Between motor and gears of a small servo sits a plate that fixes all their positions. Heights are from the body's top face, lengths from the output axis.

- Body recess: 38.5 x 19 mm with corners of 4.5 mm radius, 2.8 mm deep. Cover room above: 37.9 x 18.4 mm. No play in either. Both have their middle at 9.75 mm, toward the motor.
- Motor at 20 mm: face at −2.8 mm, pilot 5 x 1.2 mm, two M1.6 screws 12 mm apart; pinion top at 1.8 mm.
- Wheel driven by it: 15.7 mm across, at 11 mm, from 0.4 to 1.6 mm high.
- Brass bushes: 5.0 x 2.3 mm at 11 mm, face at 0.3 mm, 135 N; 3.6 x 2.0 mm at 20 mm, face at 6.2 mm, 30 N. A hollow wheel, 7.6 mm inside, turns round the second.
- Output bearing 9 x 3 mm, top at 0.
- Angle sensor below: face at −8 mm, pilot 7 mm, two 1.7 mm screws 13.6 mm apart.
- 2 mm case screws, 36.4 x 16.9 mm grid with the same middle as the recess. They hold in the cover's corner bosses, which end at 0.
- 10,000 yearly.

Gear centres must stay put in damp and heat, so I choose PBT with 30 % glass, which takes up very little water. A moulding also holds both bushes on pins of the tool, and so fixes their distances.

The plate is 1.4 mm thick inside a rim 2.8 mm deep, cored from below with 1 mm ribs. Eight tapered crush ribs, 0.04 mm over size, wedge it into the body. Eight more on a 2.8 mm lip do the same for the cover. Corner pads 0.04 mm proud let the case screws clamp it.

The second bush stands above the motor pinion, so it sits on a hollow tower 7 mm across, inside the 7.6 mm wheel. The tower's side toward the output is open below its 2.7 mm cap, and there the large wheel reaches the pinion.

Under the output a sleeve holds the bearing in an 8.95 mm seat and centres the sensor in a 7.1 mm bore. Bearing and sensor therefore share one axis. Two posts take the sensor's screws.

The part in build123d (millimetres):

```python
"""Deck. z = 0 is the servo's underside and x = 0 the body's middle: the body's top face is at z = 24, the output axis at x = 9.75, and the motor lies toward -x."""

import math
from typing import NamedTuple
from build123d import *

CASE_L = 40.5
CASE_W = 21.0
Z_UPPER_SEAM = 24.0
DRAFT, EDGE_R, LEAD_IN = 0.6, 0.25, 0.3
CASE_SCREW_GRID = (36.4, 16.9)
CASE_SCREW_CLEAR = 2.3
BAY_L, BAY_W, BAY_CORNER, BAY_R = 38.5, 19.0, 5.0, 5.5
BAY_PLAY = 0.05


class Gear(NamedTuple):
    module: float
    teeth: int
    shift: float
    width: float
    backlash: float = 0.02

    @property
    def pitch_d(self):
        return self.module * self.teeth

    @property
    def tip_d(self):
        return self.pitch_d + 2 * self.module * (1 + self.shift)

    @property
    def root_d(self):
        return self.tip_d - 4.5 * self.module


class Bush(NamedTuple):
    outer: float
    length: float


MOTOR_PINION, WHEEL_A = Gear(0.3, 9, 0.35, 2.0), Gear(0.3, 51, -0.35, 1.2)  # module 0.3 is the finest hob
PINION_A = Gear(0.3, 11, 0.4, 3.5)
PINION_B = Gear(0.4, 10, 0.35, 4.4)
PINION_C, OUTPUT_WHEEL = Gear(0.5, 10, 0.35, 6.7, 0.01), Gear(0.5, 34, -0.35, 4.0, 0.01)
X_OUTPUT = CASE_L / 2 - 10.5
X_CENTRE = X_OUTPUT - (PINION_C.pitch_d + OUTPUT_WHEEL.pitch_d) / 2
X_MOTOR = X_CENTRE - (MOTOR_PINION.pitch_d + WHEEL_A.pitch_d) / 2
END_PLAY = 0.1
END_BUSH, CENTRE_BUSH = Bush(3.6, 2.0), Bush(5.0, 2.3)
BUSH_PROUD = 0.15
Z_DECK = Z_UPPER_SEAM
Z_CENTRE_BUSH = Z_DECK + 0.3
Z_GEAR_A = Z_CENTRE_BUSH + END_PLAY
Z_PINION_C = Z_GEAR_A + PINION_A.width + END_PLAY
Z_GEAR_TOP = Z_PINION_C + PINION_C.width
Z_PINION_B = Z_GEAR_TOP - PINION_B.width
Z_END_BUSH = Z_PINION_B - END_PLAY
Z_TOWER = Z_END_BUSH - BUSH_PROUD


class Bearing(NamedTuple):
    bore: float
    outer: float
    width: float
    shoulder: float


LOWER_BEARING = Bearing(5, 9, 3, 5.8)
SEAT_GRIP = 0.05
Z_LOWER_BEARING = Z_DECK - LOWER_BEARING.width
STEP_R = 0.5
SKIRT_WALL = 1.3
CORNER_BOSS_D, SEAT_WALL = 4.6, 1.2
DECK_T, DECK_R, DECK_RIB_T, Z_DECK_SEAT = 1.4, 4.5, 1.0, 21.2
LIP_INSET, LIP_T, LIP_H = 0.4, 0.8, 2.8
CRUSH, CRUSH_RIB_D, CRUSH_DRAFT, CRUSH_GRID = 0.04, 0.8, 1.2, (22.0, 3.0)  # ribs and pads that are squeezed by CRUSH
TOWER_D, TOWER_CAP_T, X_TOWER_WINDOW = 7.0, 2.7, X_MOTOR + 0.8
MOTOR_PILOT = (5.0, 1.2)
MOTOR_SCREW_SPAN = 12.0
MOTOR_SCREW_CLEAR = 1.8
POT_PILOT = (7.0, 0.8)
Z_POT = 16.0
POT_SCREW_SPAN = 13.6
POT_SCREW_PILOT = 1.35
POT_POST_D = 3.4
UP = (Align.CENTER, Align.CENTER, Align.MIN)
RIGHT = (Align.MIN, Align.CENTER)
CASE_SCREWS = [(sx * CASE_SCREW_GRID[0] / 2, sy * CASE_SCREW_GRID[1] / 2) for sx in (-1, 1) for sy in (-1, 1)]
MOTOR_SCREWS = [(X_MOTOR, side * MOTOR_SCREW_SPAN / 2) for side in (-1, 1)]
POT_SCREWS = [(X_OUTPUT, side * POT_SCREW_SPAN / 2) for side in (-1, 1)]
DECK_BUSHES = {CENTRE_BUSH: Location((X_CENTRE, 0, Z_CENTRE_BUSH)), END_BUSH: Location((X_MOTOR, 0, Z_END_BUSH))}


def level(z):
    return Plane.XY.offset(z)


def facing_down(z):
    return Plane((0, 0, z), x_dir=(1, 0, 0), z_dir=(0, 0, -1))


def edges_at(part, z):
    return part.edges().filter_by(lambda edge: all(abs((edge @ t).Z - z) < 1e-4 for t in (0, 0.5, 1)))


def turned(*outline):
    """A solid of revolution about z through (diameter, z) corners."""
    with BuildPart() as solid:
        with BuildSketch(Plane.XZ):
            Polygon(*[(d / 2, z) for d, z in outline], align=None)
        revolve(axis=Axis.Z)
    return solid.part


def drafted(d, z_root, z_tip, x=0.0, y=0.0, draft=DRAFT):
    """A round boss or core pin, d across at its root, that narrows toward its tip."""
    tip = d - 2 * abs(z_tip - z_root) * math.tan(math.radians(draft))
    return Pos(x, y) * turned((0, z_root), (d, z_root), (tip, z_tip), (0, z_tip))


def seat(d, z_mouth, z_floor, x):
    """The room for a bearing that is pressed in, with its lead-in."""
    lead = math.copysign(LEAD_IN, z_floor - z_mouth)
    return Pos(x, 0) * turned((0, z_mouth), (d + LEAD_IN, z_mouth), (d, z_mouth + lead), (d, z_floor), (0, z_floor))


def bush_room(bush):
    """What a bush that is moulded in takes up, below its face."""
    return turned((0, 0), (bush.outer, 0), (bush.outer, -bush.length), (0, -bush.length))


def deck_seat(inset=0.0):
    with BuildSketch() as outline:
        RectangleRounded(BAY_L - 2 * inset, BAY_W - 2 * inset, DECK_R - inset)
    return outline.sketch


def bay_corners(inset):
    """The bay's eight corners, anticlockwise, and their radius."""
    x, y = BAY_L / 2 - inset, BAY_W / 2 - inset
    cut = BAY_CORNER - inset * (2 - math.sqrt(2))
    half = [(x, cut - y), (x, y - cut), (x - cut, y), (cut - x, y)]
    return half + [(-px, -py) for px, py in half], BAY_R - inset


def bay(inset=0.0):
    corners, radius = bay_corners(inset)
    with BuildSketch() as outline:
        Polygon(*corners, align=None)
        fillet(outline.vertices(), radius)
    return outline.sketch


def tower_room():
    """The hollow under the tower and its window toward wheel A, both formed from below."""
    z_cap = Z_TOWER - TOWER_CAP_T
    with BuildPart() as room:
        with Locations((X_MOTOR, 0, Z_DECK_SEAT)):
            Cylinder(MOTOR_PILOT[0] / 2 + BAY_PLAY / 2, MOTOR_PILOT[1], align=UP)
        add(drafted(MOTOR_PILOT[0], Z_DECK_SEAT, z_cap, X_MOTOR))
        with BuildSketch(level(Z_DECK_SEAT)):
            with Locations((X_TOWER_WINDOW, 0)):
                RectangleRounded(TOWER_D / 2, TOWER_D + 0.8, STEP_R / 2, align=RIGHT)
        extrude(amount=z_cap - Z_DECK_SEAT, taper=DRAFT)
    return room.part


def crush_ribs(length, width, z_tip):
    """Eight tapered ribs that wedge the deck into a room of that length and width, so that it has no play there."""
    x, y = ((size - CRUSH_RIB_D) / 2 + CRUSH for size in (length, width))
    places = [(sx * px, sy * py) for px, py in ((CRUSH_GRID[0] / 2, y), (x, CRUSH_GRID[1] / 2)) for sx in (-1, 1) for sy in (-1, 1)]
    return [drafted(CRUSH_RIB_D, Z_DECK, z_tip, *place, draft=CRUSH_DRAFT) for place in places]


z_plate = Z_DECK - DECK_T
with BuildPart() as deck:
    with BuildSketch(level(Z_DECK_SEAT)):
        add(deck_seat(BAY_PLAY))
    extrude(amount=Z_DECK - Z_DECK_SEAT)
    chamfer(edges_at(deck, Z_DECK_SEAT), LEAD_IN)
    add(crush_ribs(BAY_L, BAY_W, Z_DECK_SEAT + LEAD_IN + END_PLAY))

    # Four corner pads stand proud of the case, so that the case screws clamp the deck under the cover's bosses
    with BuildSketch(level(Z_DECK)):
        with Locations(*CASE_SCREWS):
            Circle(CORNER_BOSS_D / 2 - EDGE_R)
        add(deck_seat(BAY_PLAY), mode=Mode.INTERSECT)
    extrude(amount=CRUSH)
    with Locations(*[(x, y, Z_DECK + CRUSH) for x, y in CASE_SCREWS]):
        Hole(CASE_SCREW_CLEAR / 2)

    # Cored from below, leaving a rim, ribs and the pads that the motor bears on
    with BuildSketch(level(Z_DECK_SEAT)):
        add(bay(BAY_PLAY + DECK_RIB_T))
        Rectangle(CASE_L, DECK_RIB_T, mode=Mode.SUBTRACT)
        with Locations((X_MOTOR, 0), (X_CENTRE, 0), (X_OUTPUT, 0)):
            Rectangle(DECK_RIB_T, CASE_W, mode=Mode.SUBTRACT)
        with Locations((X_MOTOR, 0)):
            Circle(TOWER_D / 2, mode=Mode.SUBTRACT)
            with GridLocations(0, MOTOR_SCREW_SPAN + 2 * POT_POST_D, 1, 2):
                Rectangle(POT_POST_D + 0.4, 4 * POT_POST_D, mode=Mode.SUBTRACT)
        with Locations((X_CENTRE, 0)):
            Circle(CENTRE_BUSH.outer / 2 + SEAT_WALL, mode=Mode.SUBTRACT)
    extrude(amount=z_plate - Z_DECK_SEAT, mode=Mode.SUBTRACT)

    # The lip that centres the gear cover before the pins reach their bushes
    with BuildPart() as lip:
        with BuildSketch(level(Z_DECK)):
            add(bay(LIP_INSET))
        extrude(amount=LIP_H)
        chamfer(edges_at(lip, Z_DECK + LIP_H), LEAD_IN)
        with BuildSketch(level(Z_DECK)):
            add(bay(LIP_INSET + LIP_T))
        extrude(amount=LIP_H, mode=Mode.SUBTRACT)
    add(crush_ribs(CASE_L - 2 * SKIRT_WALL, CASE_W - 2 * SKIRT_WALL, Z_DECK + LIP_H - 2 * LEAD_IN))

    # The centre pin's boss, and the tower that carries the end pin above the motor pinion
    add(drafted(CENTRE_BUSH.outer + 2 * SEAT_WALL, Z_DECK, Z_CENTRE_BUSH - BUSH_PROUD, X_CENTRE))
    add(drafted(TOWER_D, Z_DECK, Z_TOWER, X_MOTOR))
    add(tower_room(), mode=Mode.SUBTRACT)
    for bush, place in DECK_BUSHES.items():
        add(place * bush_room(bush), mode=Mode.SUBTRACT)
    with Locations(*[(x, y, Z_DECK) for x, y in MOTOR_SCREWS]):
        Hole(MOTOR_SCREW_CLEAR / 2, Z_DECK - Z_DECK_SEAT)

    # The sleeve that holds the lower bearing and centres the potentiometer, and its two posts
    add(drafted(LOWER_BEARING.outer + 2 * SEAT_WALL, z_plate, Z_POT, X_OUTPUT))
    with BuildSketch(facing_down(z_plate)):
        with Locations((X_OUTPUT, 0)):
            SlotCenterToCenter(POT_SCREW_SPAN, POT_POST_D, rotation=90)
    extrude(amount=z_plate - Z_POT, taper=DRAFT)
    add(seat(LOWER_BEARING.outer - SEAT_GRIP, Z_DECK, Z_LOWER_BEARING, X_OUTPUT), mode=Mode.SUBTRACT)
    add(drafted(POT_PILOT[0] + 2 * BAY_PLAY, Z_POT, Z_LOWER_BEARING, X_OUTPUT), mode=Mode.SUBTRACT)
    for x, y in POT_SCREWS:
        add(drafted(POT_SCREW_PILOT, Z_POT, z_plate, x, y), mode=Mode.SUBTRACT)

result = deck.part
```
